- Lower housing of an electric two-finger gripper: carries the gear motor and both jaw rails, and stops the jaws when open.
- Datum: centre of the lower face, z up, x along travel.
- Rails: 74 × 7 mm, seated at z = 16.3, y = ±16.85, five M2 screws each, 15 mm apart.
- Gear motor: face at z = 20, pilot 15 × 6 mm, four M3 on a 23 mm circle at 45 degrees. Its 13 mm pinion enters from above.
- Jaws sweep y = ±25.4 below the rails and must stop at x = ±38.
- Body above: joint at z = 17, 99 mm round with flats 57 apart, socket 79 × 50.4 mm with 5 mm corners, M3 threads at (±44.5, ±12.5).
- Cover below: 3 mm thick, 53.8 wide, M2 screws at (±44, 0) and (±41, ±21.5).
- Worst jaw load on a rail: 7.3 N m of pitch, or about 3.5 with 3.4 N m of roll.
- Coolant below must not reach the motor. 1,200 a year.

The pinion meshes properly only if rails and motor bore agree, so both must be cut from the same side. The housing is milled from 6061-T6: the first set-up, from the jaw face, cuts pocket, rail bed and pilot bore; the second cuts the 3 mm high spigot.

Both rails lie in one bed against a land 26.7 mm wide and 1 mm high, which sets their spacing and keeps them parallel. The deck above them is 3.7 mm thick, enough for the M2 threads. It is 4.7 mm at the land, where the reducer is screwed on. The holes for rails and reducer run through the deck, so threadlocker must seal the rail screws, and flange sealant the reducer's pilot and screws. The reducer has its own shaft seal, and an O-ring in the body closes the joint at z = 17.

The pocket, 76 × 52 mm, is walled all round. Its end walls at x = ±38 are the jaws' stops, and its side walls are 2.5 mm. Blind mouths in the ends let the body screws seat at z = 9.8. Two shallow pockets in the deck save weight. The cover lies flush between two 1.5 mm lips.

The part in CadQuery (millimetres):

```python
"""Jaw housing."""

import math
import cadquery as cq

PITCH = {2: 0.4, 2.5: 0.45, 3: 0.5, 10: 1}
CLEARANCE = {2: 2.4, 2.5: 2.9, 3: 3.4, 6: 6.6}
SUNK_HEAD = {2: 4.48, 3: 6.72}  # ISO 10642
EDGE = 0.3  # seams and handled edges
LEAD = 0.5  # lead-in of spigots and bores
RAIL_W = 7
RAIL_Y = 16.85
RAIL_HOLES = 5
RAIL_HOLE_PITCH = 15
GUIDE_H = 8
GUIDE_SCREW = 2
TONGUE_Y = 12.5
RACK_SEAT = 8.3  # height of the jaws' faces that the rails' carriages are screwed to
JAW_R, JAW_HALF, JAW_CORNER, JAW_H = 49.5, 28.5, 2, 17
SPIGOT_L, SPIGOT_W, SPIGOT_CORNER, DECK_Z, SPIGOT_PLAY = 79, 50.4, 5, 20, 0.06
POCKET_L, POCKET_W, POCKET_CORNER = 76, 52, 3.2  # walled all round; its ends are the jaws' stops
RAIL_Z = RACK_SEAT + GUIDE_H
POCKET_Z = RAIL_Z - 1  # leaves a shoulder for each rail
BED_W, LAND_L, LAND_CORNER = 45, 62, 2
MOUTH_X, MOUTH_Z = 40, 9.8  # two blind mouths in each end hold the heads of the body screws
DECK_POCKET_X, DECK_POCKET_L, DECK_POCKET_W, DECK_POCKET_Z = 25.5, 21, 25, 17.6  # saves weight
BODY_SCREW = 3
BODY_SCREW_X = 44.5
COVER_T = 3
COVER_HALF = 27
RUNNER_W = 11
RUNNER_PLAY = 0.3
CHANNEL_W = RUNNER_W + 2 * RUNNER_PLAY
COVER_SCREW, COVER_SCREW_L, COVER_SCREW_X, COVER_CORNER_X, COVER_CORNER_Y = 2, 8, 44, 41, 21.5
PILOT_D = 15
REDUCER_SCREW = 3
REDUCER_CIRCLE = 23


def polar(radius, angle):
    return radius * math.cos(math.radians(angle)), radius * math.sin(math.radians(angle))


def grid(dx, dy, x=0, y=0):
    """The four corners of a hole pattern."""
    return [(x + i * dx / 2, y + j * dy / 2) for i, j in ((1, 1), (-1, 1), (-1, -1), (1, -1))]


BODY_SCREWS = grid(2 * BODY_SCREW_X, 2 * TONGUE_Y)
COVER_SCREWS = [(COVER_SCREW_X, 0), (-COVER_SCREW_X, 0), *grid(2 * COVER_CORNER_X, 2 * COVER_CORNER_Y)]
RAIL_SCREWS = [((k - (RAIL_HOLES - 1) / 2) * RAIL_HOLE_PITCH, y) for y in (-RAIL_Y, RAIL_Y) for k in range(RAIL_HOLES)]
REDUCER_SCREWS = [polar(REDUCER_CIRCLE / 2, 45 + 90 * k) for k in range(4)]
COVER_THREAD = COVER_SCREW_L - COVER_T + 2 * PITCH[COVER_SCREW]


def slab(radius, half, corner, height):
    """A disc with two flats and rounded corners."""
    x = math.sqrt(radius**2 - half**2)
    return (
        cq.Workplane("XY")
        .moveTo(x, half)
        .lineTo(-x, half)
        .threePointArc((-radius, 0), (-x, -half))
        .lineTo(x, -half)
        .threePointArc((radius, 0), (x, half))
        .close()
        .extrude(height)
        .edges("|Z")
        .fillet(corner)
    )


def rounded_blocks(length, width, corner, bottom, top, points=((0, 0),)):
    """Blocks with rounded upright edges, one centred on each point."""
    return (
        cq.Workplane("XY", origin=(0, 0, bottom))
        .pushPoints(list(points))
        .box(length, width, top - bottom, centered=(True, True, False))
        .edges("|Z")
        .fillet(corner)
    )


def underside(z):
    """A workplane at that height that looks down, for holes that are drilled from below."""
    return cq.Workplane(cq.Plane((0, 0, z), (1, 0, 0), (0, 0, -1)))


housing = slab(JAW_R, JAW_HALF, JAW_CORNER, JAW_H).faces("<Z or >Z").edges().chamfer(EDGE)
spigot = (
    rounded_blocks(SPIGOT_L - SPIGOT_PLAY, SPIGOT_W - SPIGOT_PLAY, SPIGOT_CORNER, JAW_H, DECK_Z)
    .faces(">Z")
    .edges()
    .chamfer(LEAD)
)
cover = cq.Workplane("XY").box(3 * JAW_R, 2 * COVER_HALF, COVER_T, centered=(True, True, False))
pocket = rounded_blocks(POCKET_L, POCKET_W, POCKET_CORNER, 0, POCKET_Z)

# both rails lie in one bed, against the land between them
bed = rounded_blocks(POCKET_L, BED_W, POCKET_CORNER, POCKET_Z, RAIL_Z).cut(
    rounded_blocks(LAND_L, 2 * RAIL_Y - RAIL_W, LAND_CORNER, POCKET_Z, RAIL_Z)
)

mouth_l = JAW_R - MOUTH_X + POCKET_CORNER
mouths = rounded_blocks(
    mouth_l, CHANNEL_W, POCKET_CORNER, 0, MOUTH_Z, grid(2 * MOUTH_X + mouth_l, 2 * TONGUE_Y)
)
deck_pockets = rounded_blocks(
    DECK_POCKET_L, DECK_POCKET_W, POCKET_CORNER, DECK_POCKET_Z, DECK_Z, [(-DECK_POCKET_X, 0), (DECK_POCKET_X, 0)]
)

housing = (
    housing.union(spigot)
    .cut(cover)  # the cover lies flush
    .cut(pocket)
    .cut(bed)
    .cut(mouths)
    .cut(deck_pockets)
)

result = (
    housing.copyWorkplane(cq.Workplane("XY", origin=(0, 0, DECK_Z)))
    .pushPoints([(0, 0)])
    .cskHole(PILOT_D, PILOT_D + 2 * LEAD, 90)  # centres the reducer, and lets its pinion through
    .copyWorkplane(underside(POCKET_Z))
    .pushPoints(REDUCER_SCREWS)
    .cskHole(CLEARANCE[REDUCER_SCREW], SUNK_HEAD[REDUCER_SCREW], 90)
    .copyWorkplane(underside(RAIL_Z))
    .pushPoints(RAIL_SCREWS)
    .hole(GUIDE_SCREW)
    .copyWorkplane(cq.Workplane("XY", origin=(0, 0, DECK_Z)))
    .pushPoints(BODY_SCREWS)
    .hole(CLEARANCE[BODY_SCREW])
    # blind threads, with the tap drill two pitches deeper
    .copyWorkplane(underside(COVER_T))
    .pushPoints(COVER_SCREWS)
    .cboreHole(
        COVER_SCREW - PITCH[COVER_SCREW], COVER_SCREW, COVER_THREAD, COVER_THREAD + 2 * PITCH[COVER_SCREW]
    )
)
```
